Job: hold the bearing of a turntable that carries 10 t, and pass that load into a welded steel frame. It stands in notches 135 mm wide in two ribs, which rise beside it to the top plate. Heights are from the notches' floors.

The ribs are 20 mm thick with their middles 50 mm either side of the axis. A thrust ball bearing, 100 × 135 × 25 mm, carries the turning disc, whose underside is at +40.5. A pivot pin runs in a bush of 35 × 39 × 30 mm, whose upper end is level with the bearing's underside. A retaining washer on the pin has its top at −17 and must stay clear.

The frame's top plate, from +28 to +38, has a hole of 156.4 mm. A felt ring 5 mm thick, 138 mm inside and 155 mm outside, must seal against the disc.

Loads: 98.1 kN down, and up to 34 kN sideways on the pin. Grit and dust are about. We build 200 a year.

Bearing, bush and seal share one axis, so this is a turned part. S355 can be welded to the ribs and top plate. Rim, bearing floor and bush seat are finished after welding, because weld shrinkage would tilt them.

The disc's height less the bearing puts the floor at +15.5 mm, which leaves 15.5 mm of steel over the notches' floors. The round body is 156 mm across, but only 134 mm wide at the ribs' inner faces, 40 mm from the axis, so it enters the notches with 0.5 mm to spare on each side. It rests on about 4,750 mm² of rib: 98.1 kN gives 21 MPa.

The pocket is 136 mm across, so the housing washer can settle by 0.5 mm all round. The wall outside it is 10 mm thick.

A 64 mm boss reaches down between the ribs and gives the bush 12.5 mm of wall. A lip of 1.5 mm stops the bush, and the boss ends at −16.5, 0.5 mm above the washer. The rim at +36.5 leaves the felt 4 mm, a squeeze of one fifth.

The model, in CadQuery:

```python
"""Turntable seat."""

import cadquery as cq

DISC_Z = 151.5
THRUST = (100, 135, 25)
THRUST_Z = DISC_Z - THRUST[2]
SEAT_D, SEAT_Z, SEAT_TOP, SEAT_BOSS_D, SEAT_BOSS_Z = 156, 111, 147.5, 64, 94.5
BUSH = (35, 39, 30)


def turned(profile):
    """A piece turned about z from its half section, given as (r, z)."""
    return cq.Workplane("XZ").polyline(profile).close().revolve(360, (0, 0), (0, 1))


def seat_inside():
    """From the rim down: the thrust bearing's pocket, then the bush's seat and shoulder."""
    pocket, bush, floor = THRUST[1] / 2 + 0.5, BUSH[1] / 2, THRUST_Z - SEAT_Z
    return [
        (pocket + 1, SEAT_TOP - SEAT_Z), (pocket, SEAT_TOP - SEAT_Z - 1), (pocket, floor), (bush + 0.5, floor), (bush, floor - 0.5),
        (bush, floor - BUSH[2]), (bush - 1.5, floor - BUSH[2]), (bush - 1.5, SEAT_BOSS_Z - SEAT_Z),
    ]


low = SEAT_BOSS_Z - SEAT_Z
seat = turned([(SEAT_BOSS_D / 2 - 1, low), (SEAT_BOSS_D / 2, low + 1), (SEAT_BOSS_D / 2, 0), (SEAT_D / 2, 0), (SEAT_D / 2, SEAT_TOP - SEAT_Z), *seat_inside()])

result = seat
```
